The base of a table-mounted robot arm holds the first joint's drive and takes in the cables. Datum: joint axis at the table, x rearward, z up, in mm.

- Table: M10 at x −52/108, y ±80; 8 mm dowels at (−46, ±60).
- Drive flange on z 178: pilot Ø109.88, 5 deep; eight M5 on Ø122 from 22.5°. Its motor, Ø106 over corners, hangs to z 61.
- Two stop posts at (77, ±47): Ø18 shank 22 deep, M12 stud below; 50 kN sideways, 9.5 above z 178.
- Rear panel 118 × 146 at x 143, centre z 93: M4 at y ±53, z 29/93/157.
- Cable plate 53.4 × 97.4 × 2, flush on top, centre x 113.5: M4 at x 108/131, y ±42.
- Connector bracket against x 76.5: M4 at y ±40, z 114.
- Floor plate: M4 at x 0/112, y ±54.5.
- Earth screw M4 at (127.5, 0).
- Arm torque 178 N m; dry hall; 500 a year.

The base is a hollow column with openings on three sides, which suits a sand casting in A356 round one core. At 500 a year a pattern is enough. Walls are 6 mm, deck and rear wall 8 mm. The core leaves through the floor opening, the rear window and the cable window.

Each stop post stands in a bored seat, 36 mm wide and 45 deep, in a 52 mm boss tied to deck and wall. A seat for the brief's shank, 18 wide and 22 deep, is too small: its average pressure is 50,000/(18 × 22) = 126 MPa, but the lever multiplies it at the mouth by 4 + 6 × 9.5/22 = 6.6, to 830 MPa for a stiff post without help from its stud. A356 yields near 200 MPa even in temper T6, so a crash crushes such a seat. The larger one brings the mouth to 50,000/(36 × 45) × (4 + 6 × 9.5/45) = 163 MPa, and to 50,000/(36 × 43) × (4 + 6 × 11.5/43) = 181 MPa where the cable plate's recess takes 2 mm off it. The casting is heat-treated to T6 before machining, since as cast it yields at about half.

The boss runs down to z 121. It stands 47 + 26 − 66.5 = 6.5 mm out of the side wall, which alone would leave 66.5 − 65 = 1.5 mm of metal beside the seat; now there are 8. The cable window's corners have a radius of 16 mm, so that they don't cut into the boss. Each boss is a thick lump between thin walls, so the foundry sets a chill against it; otherwise it shrinks porous where the post bears.

Three neighbours must suit, and their designers are asked for it. The stop post gets a shank Ø36 × 45 with an M12 stud 12 long, and stays Ø18 above z 178. The cable plate's front corners are cut out to 19 mm from the posts' axes. The connector bracket's sheet keeps within y ±18 above z 118; its screws stay where they are. The sums cover the pressure in the seat alone: whether the boss round it survives a crash is to be tested on a first casting.

The foot stands on two rails, 28 mm wide and 1.5 high, which run under the bolts. Tightening therefore presses metal on the table and doesn't bend the foot. Its top slopes with the casting's draft, so each bolt gets a level seat. The Ø110 bore centres the drive and lets the motor's corners through.

The part in build123d (millimetres):

```python
"""Base, cast in A356 and heat-treated to T6 before machining."""

import functools
import math
from build123d import *

UP = (Align.CENTER, Align.CENTER, Align.MIN)
SUB = Mode.SUBTRACT


def ring(radius, count, start=0, centre=(0, 0)):
    """Points evenly spaced on a circle."""
    return spokes(radius, [start + 360 * k / count for k in range(count)], centre)


def spokes(radius, angles, centre=(0, 0)):
    return [(centre[0] + radius * math.cos(math.radians(a)), centre[1] + radius * math.sin(math.radians(a))) for a in angles]


def both_sides(*points):
    return [(x, side * y) for x, y in points for side in (1, -1)]


PITCH = {3: 0.5, 4: 0.7, 5: 0.8, 10: 1.5, 12: 1.75}
THREAD_L = {4: 10, 5: 10, 12: 28}
EDGE = 0.5  # lead-in chamfer
BASE_R, BASE_BACK, BASE_H = 66.5, 143, 178
BASE_WALL, BACK_WALL, DECK_T = 6, 8, 8
COLLAR_R, COLLAR_Z, COLLAR_SLOPE, COLLAR_BLEND = 70.5, 158, 6, 8
FOOT_FRONT, FOOT_HALF, FOOT_T, FOOT_CORNER, FOOT_BLEND = -68, 92, 12, 7, 4
FOOT_CROWN = 1.7  # draft of the foot's top
RAIL_W, RAIL_H = 28, 1.5  # it stands on two rails, which run under the bolts
FOOT_HOLES, FOOT_HOLE_D = both_sides((-52, 80), (108, 80)), 11  # M10 on a 160 square
FOOT_SEAT_R, FOOT_SEAT_Z = 11, 10.5
DOWELS, DOWEL_D = both_sides((-46, 60)), 8  # H7
BASE_BORE, BASE_SEAT_Z = 110, 160
FLOOR_R, FLOOR_BACK, FLOOR_Z, FLOOR_CORNER = 61, 136, 5.5, 12  # recess of the floor plate
LEDGE_R, LEDGE_BACK, LEDGE_Z = 48, 122, 14
FLOOR_SCREWS = both_sides((0, 54.5), (112, 54.5))
REAR_WINDOW, REAR_Z = (92, 132), 93
REAR_SCREWS = [(y, z) for y in (-53, 53) for z in (-64, 0, 64)]
BASE_CONDUIT_X = 112
TOP_PLATE, TOP_PLATE_X, TOP_PLATE_CORNER, TOP_WINDOW = (54, 98), 113.5, 6, (44, 64)
TOP_SCREWS = both_sides((108, 42), (131, 42))
STOP_POSTS = both_sides((77, 47))
POST_D = 36  # of the shank; a smaller seat is crushed in a crash
POST_SHANK, POST_BOSS, POST_BOSS_Z = 45, 52, 121  # the post stands in a bored seat, so that its stud takes no shear
POST_THREAD = 12
PANEL_T = 2
BASE_EARTH = (127.5, 0)  # on the ledge
SHELF_SCREWS = both_sides((114, 40))
SHELF_LUG = (10, 24, 34)
J1_FLANGE_SCREWS = ring(61, 8, 22.5)
BRACKET_T = 3
BRACKET_X = -39
CONDUIT_X = -4


def level(z):
    return Plane.XY.offset(z)


def holes(points, d, low, high, mode=SUB):
    """Upright round holes, or with Mode.ADD pins, between two heights."""
    with Locations(*[(x, y, min(low, high)) for x, y in points]):
        Cylinder(d / 2, abs(high - low), align=UP, mode=mode)


def drilled_depth(m, thread):
    return thread + 3 * PITCH[m]


def tapped(points, m, face, thread):
    """Blind tapped holes from a face; a negative thread length runs down."""
    holes(points, m, face, face + thread)
    holes(points, m - PITCH[m], face, face + math.copysign(drilled_depth(m, abs(thread)), thread))


def bosses(points, d, top, root, draft=1.5, mode=Mode.ADD):
    """Cast bosses of diameter d at their free end, growing to the root."""
    grown = d / 2 + abs(top - root) * math.tan(math.radians(draft))
    with Locations(*[(x, y, min(top, root)) for x, y in points]):
        Cone(*((grown, d / 2) if top > root else (d / 2, grown)), abs(top - root), align=UP, mode=mode)


def lead_in(at, d, face, way):
    """Chamfers the mouth of a bore that runs up (1) or down (-1) from a face."""
    bosses([at], d - 2 * EDGE, face + way * 2 * EDGE, face, 45, mode=SUB)


def d_shape(radius, back, corner, z=0):
    with BuildSketch(level(z)) as outline:
        Circle(radius)
        Rectangle(back, 2 * radius, align=(Align.MIN, Align.CENTER))
        fillet(outline.vertices().group_by(Axis.X)[-1], corner)
    return outline.sketch


REAR = Plane((BASE_BACK, 0, REAR_Z), x_dir=(0, 1, 0), z_dir=(1, 0, 0))
GRIP_BACK = CONDUIT_X - BRACKET_X - BRACKET_T / 2  # from the cables' axis to the rear face of the connector bracket
SHELF_BACK = Plane((BASE_CONDUIT_X - GRIP_BACK - PANEL_T, 0, 0), x_dir=(0, 0, 1), z_dir=(1, 0, 0))


def foot_outline():
    with BuildSketch() as outline:
        with Locations(((FOOT_FRONT + BASE_BACK) / 2, 0)):
            RectangleRounded(BASE_BACK - FOOT_FRONT, 2 * FOOT_HALF, FOOT_CORNER)
    return outline.sketch


def foot_section(stock=0):
    with BuildSketch(Plane.YZ.offset(FOOT_FRONT - 10)) as section:
        half = FOOT_HALF + stock
        Polygon((-half, 0), (half, 0), (half, FOOT_T), (0, FOOT_T + FOOT_CROWN), (-half, FOOT_T), align=None)
    return section.sketch


def foot_seats():
    """Level seats for the four bolts, open to the sides."""
    with BuildSketch(level(FOOT_SEAT_Z)) as seats:
        with Locations(*[(x, y + math.copysign(10, y)) for x, y in FOOT_HOLES]):
            SlotCenterToCenter(20, 2 * FOOT_SEAT_R, rotation=90)
    return seats.sketch


@functools.cache
def base_column():
    with BuildPart() as column:
        with BuildSketch(Plane.YZ) as half:
            toe = BASE_R + FOOT_BLEND + 0.5
            Polygon((0, 2), (toe, 2), (toe, FOOT_T), (BASE_R, FOOT_T), (BASE_R, BASE_H), (0, BASE_H), align=None)
            fillet([v for v in half.vertices() if abs(v.X - BASE_R) < 0.01 and v.Y < 20], FOOT_BLEND)
            fillet([v for v in half.vertices() if v.X > 1 and v.Y > 20], 2)
        revolve(axis=Axis.Z, revolution_arc=180)
        with BuildSketch(Plane.YZ):
            add(half.sketch_local)
            mirror(about=Plane.YZ)
        extrude(amount=BASE_BACK)
        with BuildSketch(level(FOOT_T + FOOT_BLEND + 1)):  # rounded rear corners
            with Locations((BASE_BACK, 0)):
                Rectangle(10, 3 * BASE_R)
            add(d_shape(BASE_R, BASE_BACK, 4), mode=SUB)
        extrude(amount=BASE_H, mode=SUB)
        with BuildSketch(Plane.XZ) as collar:
            Polygon((0, COLLAR_Z - COLLAR_SLOPE), (BASE_R - 0.5, COLLAR_Z - COLLAR_SLOPE), (COLLAR_R, COLLAR_Z), (COLLAR_R, BASE_H), (0, BASE_H), align=None)
            fillet(collar.vertices().group_by(Axis.Y)[1], COLLAR_BLEND)
        revolve(axis=Axis.Z)
        holes(STOP_POSTS, POST_BOSS, POST_BOSS_Z, BASE_H, Mode.ADD)  # the stop posts' bosses stand out of the side walls
        bosses(STOP_POSTS, POST_BOSS - 14, POST_BOSS_Z - 7, POST_BOSS_Z, 45)  # and slope into them below
    return column.part


@functools.cache
def base_room():
    """What the sand core leaves hollow."""
    with BuildPart() as room:
        extrude(d_shape(BASE_R - BASE_WALL, BASE_BACK - BACK_WALL, 4, LEDGE_Z), BASE_H - DECK_T - LEDGE_Z, dir=(0, 0, 1))
        fillet(room.edges().group_by(Axis.Z)[0] + room.edges().group_by(Axis.Z)[-1], 3)
        holes([(0, 0)], 2 * COLLAR_R - 4, BASE_SEAT_Z, BASE_H)
        with BuildSketch(level(POST_BOSS_Z)):  # bosses of the stop posts, tied to deck and walls
            with Locations(*[(x, y + math.copysign(10, y)) for x, y in STOP_POSTS]):
                SlotCenterToCenter(20, POST_BOSS, rotation=90)
        extrude(amount=BASE_H - POST_BOSS_Z, mode=SUB)
        thick, high, inner = SHELF_LUG
        with BuildSketch(SHELF_BACK):  # lugs of the coupler bracket
            with Locations(*both_sides((SHELF_SCREWS[0][0], inner + 20))):
                RectangleRounded(high, 40, 4)
        extrude(amount=-thick, mode=SUB)
    return room.part


def base_openings(past=0):
    """Floor opening, rear window and conduit window, running so far past the outside."""
    with BuildPart() as openings:
        extrude(d_shape(LEDGE_R, LEDGE_BACK, 10, -past), LEDGE_Z + past + 1, dir=(0, 0, 1))
        with BuildSketch(REAR.offset(past)):
            RectangleRounded(*REAR_WINDOW, 8)
        extrude(amount=-BACK_WALL - past - 1)
        with BuildSketch(level(BASE_H + past)):
            with Locations((BASE_CONDUIT_X, 0)):
                RectangleRounded(*TOP_WINDOW, 16)  # its corners clear the stop posts' bosses
        extrude(amount=-DECK_T - past - 1)
    return openings.part


with BuildPart() as base:
    extrude(foot_section(), BASE_BACK - FOOT_FRONT + 20, dir=(1, 0, 0))
    add(base_column())
    extrude(foot_seats(), 5, mode=SUB)
    with BuildSketch():
        Rectangle(400, 400)
        add(foot_outline(), mode=SUB)
    extrude(amount=FOOT_T + FOOT_BLEND + 1, mode=SUB)
    add(base_room(), mode=SUB)
    add(base_openings(1), mode=SUB)
    Box(400, 2 * (FOOT_HALF - RAIL_W), RAIL_H, align=UP, mode=SUB)
    extrude(d_shape(FLOOR_R, FLOOR_BACK, FLOOR_CORNER), FLOOR_Z, dir=(0, 0, 1), mode=SUB)
    with BuildSketch(level(BASE_H)):
        with Locations((TOP_PLATE_X, 0)):
            RectangleRounded(*TOP_PLATE, TOP_PLATE_CORNER)
    extrude(amount=-PANEL_T, mode=SUB)
    holes([(0, 0)], BASE_BORE, BASE_SEAT_Z - 1, BASE_H)
    lead_in((0, 0), BASE_BORE, BASE_H, -1)
    holes(FOOT_HOLES, FOOT_HOLE_D, 0, 20)
    holes(DOWELS, DOWEL_D, 0, 20)
    holes([*FLOOR_SCREWS, BASE_EARTH], 4, 0, LEDGE_Z + 1)
    holes(TOP_SCREWS[:2], 4, BASE_H - DECK_T - 1, BASE_H)
    holes(TOP_SCREWS[2:], 4, BASE_H - DECK_T - 3, BASE_H)
    holes(STOP_POSTS, POST_D, BASE_H - POST_SHANK, BASE_H)
    holes(STOP_POSTS, POST_THREAD, POST_BOSS_Z - 4, BASE_H)  # the tap runs out into the bracket's lug, which lies half under it
    tapped(J1_FLANGE_SCREWS, 5, BASE_H, -THREAD_L[5])
    with Locations(REAR):
        holes(REAR_SCREWS, 4, -BACK_WALL - 1, 0)
    with Locations(SHELF_BACK):
        holes(SHELF_SCREWS, 4, -SHELF_LUG[0], 0)

result = base.part
```
